The disc of a spring-applied brake slides on this part, which sits on the end of a motor shaft. Distances run outboard from the shaft's shoulder.

- Shaft: 20.016 mm, with a 6 x 6 x 32 mm key. A circlip's groove begins at 34 mm.
- Disc: 3 mm thick, from 7.7 to 10.7 mm when new, with an inner spline of module 1.5, 30 teeth, 20°. It must slide freely as its linings wear.
- The brake plates beside the disc do not turn, and have 51 mm bores.
- The magnet begins at 19 mm when new and has a 40 mm bore. To take up wear, it is moved up to 2 mm toward the shoulder.
- Torque: 38 N m in an emergency stop, in both directions, at up to 2,350 rpm.
- The part must not rattle on the shaft. It runs dry, in lining dust.
- One per drive, 400 a year.

Two bores decide the outline. The spline is 48 mm over its tips and passes the plates' 51 mm, but not the magnet's 40 mm. So the teeth are 14 mm long and stop 5 mm short of the magnet, or 3 mm when all its wear is taken up, and a 34 mm sleeve runs on into it.

The sleeve is there for the key. With the full 34 mm between shoulder and circlip, the whole key works: 38 N m / 10 mm = 3.8 kN on 26 × 2.5 mm of flank, or 59 MPa. C45 bears that unhardened, and nearly 4 mm of wall remain at the keyway's corners.

The disc's thin spline bears only about 8 MPa. The teeth reach well past the disc on both sides, so it can follow its linings.

The part is turned, hobbed from its open end, and broached for the key. The shaft is slightly thicker than the bore, so the hub sits tight and the key can't hammer.

CAD program (CadQuery, mm):

```python
"""Brake hub. z = 0 is its end at the circlip, and z = 34 its end at the shaft's shoulder, where the brief's distances begin."""

import math
import cadquery as cq

LEAD = 0.5  # lead-in chamfer
BRAKE_HUB_L = 34
BRAKE_TEETH_L = 14
BRAKE_SLEEVE_R = 17
BRAKE_SHAFT_R = 10
KEY_W = 6
KEYWAY_TO = 12.8
OUTPUT_SPLINE = (1.5, 30)
BRAKE_SPLINE = OUTPUT_SPLINE  # same teeth as the gearbox's output spline, so that one hob and one broach serve both
PRESSURE_ANGLE, BACKLASH = 20, 0.08  # degrees; mm off each tooth's thickness, so that the disc slides freely


def polar(radius, angle):
    return radius * math.cos(math.radians(angle)), radius * math.sin(math.radians(angle))


def land(radius, z0, z1, start=LEAD, end=LEAD):
    """A diameter from z0 to z1 with its chamfers; negative chamfers open a bore."""
    first = [(radius - start, z0), (radius, z0 + abs(start))] if start else [(radius, z0)]
    last = [(radius, z1 - abs(end)), (radius - end, z1)] if end else [(radius, z1)]
    return first + last


def bore(radius, z0, z1, start=LEAD, end=LEAD):
    return land(radius, z0, z1, -start, -end)


def tip_radius(gear):
    return gear[0] * (gear[1] / 2 + 1)


def flank(gear, low, high, thicker):
    """(radius, half angle of the tooth) along an involute flank."""
    module, teeth = gear
    pressure = math.radians(PRESSURE_ANGLE)
    base = module * teeth / 2 * math.cos(pressure)
    points = []
    for step in range(6):
        r = low + (high - low) * step / 5
        roll = math.acos(min(base / r, 1))
        half = (math.pi / 2 + thicker / module) / teeth + math.tan(pressure) - pressure - math.tan(roll) + roll
        points.append((r, math.degrees(half)))
    return points


def tooth_gaps(gear, z, length):
    """The gaps of a hobbed wheel that has a tooth on X."""
    module, teeth = gear
    root, half = module * (teeth / 2 - 1.25), 180 / teeth
    side = flank(gear, root + 0.5 * module, tip_radius(gear) + 0.15 * module, -BACKLASH)
    left, right = [polar(r, half - a) for r, a in side], [polar(r, a - half) for r, a in side]
    gap = (
        cq.Workplane("XY", origin=(0, 0, z))
        .moveTo(*left[0])
        .spline(left[1:], includeCurrent=True)
        .lineTo(*right[-1])
        .spline(right[-2::-1], includeCurrent=True)
        .threePointArc((root, 0), left[0])
        .close()
        .extrude(length)
    )
    return cq.Workplane("XY").polarArray(0, half, 360, teeth).eachpoint(gap.val())


BRAKE_TEETH_START = BRAKE_HUB_L - BRAKE_TEETH_L
BRAKE_HUB_OUT = land(BRAKE_SLEEVE_R, 0, BRAKE_TEETH_START, end=0) + land(tip_radius(BRAKE_SPLINE), BRAKE_TEETH_START, BRAKE_HUB_L, 1)
BRAKE_HUB_IN = bore(BRAKE_SHAFT_R, 0, BRAKE_HUB_L)

hub = (
    cq.Workplane("XZ")
    .polyline(BRAKE_HUB_OUT + BRAKE_HUB_IN[::-1])
    .close()
    .revolve(360, (0, 0, 0), (0, 1, 0))
)
hub = hub.cut(tooth_gaps(BRAKE_SPLINE, BRAKE_TEETH_START, BRAKE_TEETH_L))
keyway = cq.Workplane("XY").box(KEYWAY_TO, KEY_W, BRAKE_HUB_L, centered=(False, True, False))

result = hub.cut(keyway)
```
